The flexing cup of a rudder's strain-wave gear needs an output piece that runs in a bearing and drives a plug-in coupling with 25 N m, 50 N m at peak, in dry air. Outward from the hull's axis, the cup's end face is at 72 mm, with a 16 mm bore and eight 4.5 mm holes on a 24 mm circle from the x axis through a boss 2.5 mm thick; the bearing, 30 × 37 × 4 mm, starts at 73.5, and the coupling brings a tongue 9.96 mm thick, 20 mm across and 5.5 mm long that lies along x and reaches in from 79 to 73.5. A 5 mm encoder pin is pressed in from the inner side, where a fast rotor shaft ends at 66, and the yearly need is 120.

Everything has to fit in 12 mm of length, so the coupling's socket sits inside the bearing journal. It is 10 × 22 mm and 6 deep, which leaves 0.5 mm under the tongue and 4 mm of journal beyond each end.

The socket lies over two of the cup's eight holes, so six M4 threads remain. With grade 12.9 screws at 4.5 N m, preload is 4.5 / (0.2 × 0.004) = 5.6 kN each. With the faces degreased, friction at 0.15 then carries 6 × 5,600 × 0.15 × 0.012 = 60 N m, above the 50 N m peak.

Only about 1 mm separates those threads from the journal's surface, and the socket's flanks take high pressure. Both ask for steel: 42CrMo4, turned and oiled, with the socket milled.

A 15.96 mm pilot centres the hub in the cup. The journal is 0.02 mm under size for retaining compound. The inner end stops 1 mm short of the rotor shaft.

CAD program (CadQuery, mm):

```python
"""Output hub. Screwed to the flexspline; the coupling's tongue plugs into it from outside."""

import math
import cadquery as cq


def circle_of(count, radius, start=0.0):
    """Places evenly spaced on a circle."""
    turns = [math.radians(start + 360 * k / count) for k in range(count)]
    return [(radius * math.cos(t), radius * math.sin(t)) for t in turns]


PILOT_PLAY = 0.04
BOND_GAP = 0.02
FINE_EDGE = 0.3
BEARINGS = {"6801": (12, 21, 5), "6706": (30, 37, 4), "6904": (20, 37, 9), "7204": (20, 47, 14)}
TONGUE_W = 10
SOCKET_L = 22
SOCKET_R = 2
COUPLING_TONGUE_L = 5.5
CUP_S = 72
CUP_BORE = 16
CUP_HOLES = circle_of(8, 12)
CUP_SCREWS = [(x, y) for x, y in CUP_HOLES if abs(y) > TONGUE_W / 2]  # six; the tongue's socket lies over the other two holes
HUB_S, HUB_FLANGE_D, HUB_BEARING_S = (67, 79), 32.5, 73.5  # 1 clear of the rotor shaft's end
PIN_D = 5


def tongue_socket(z0, z1):
    return (
        cq.Workplane("XY", origin=(0, 0, z0))
        .rect(SOCKET_L, TONGUE_W)
        .extrude(z1 - z0)
        .edges("|Z")
        .fillet(SOCKET_R)
    )


journal = BEARINGS["6706"][0] - BOND_GAP
hub = (
    cq.Workplane("XY", origin=(0, 0, HUB_S[0]))
    .circle((CUP_BORE - PILOT_PLAY) / 2)
    .extrude(CUP_S - HUB_S[0])
    .faces(">Z")
    .workplane()
    .circle(HUB_FLANGE_D / 2)
    .extrude(HUB_BEARING_S - CUP_S)
    .faces(">Z")
    .workplane()
    .circle(journal / 2)
    .extrude(HUB_S[1] - HUB_BEARING_S)
    .faces(">Z")
    .workplane()
    .hole(PIN_D)
    .cut(tongue_socket(HUB_S[1] - COUPLING_TONGUE_L - 0.5, HUB_S[1]))
)

# both end faces: pilot and pin bore below, journal and socket above
hub = hub.faces("<Z or >Z").edges().chamfer(FINE_EDGE)

result = (
    hub.faces(">Z")
    .workplane(origin=(0, 0, HUB_S[1]))
    .pushPoints(CUP_SCREWS)
    .hole(4)
)
```
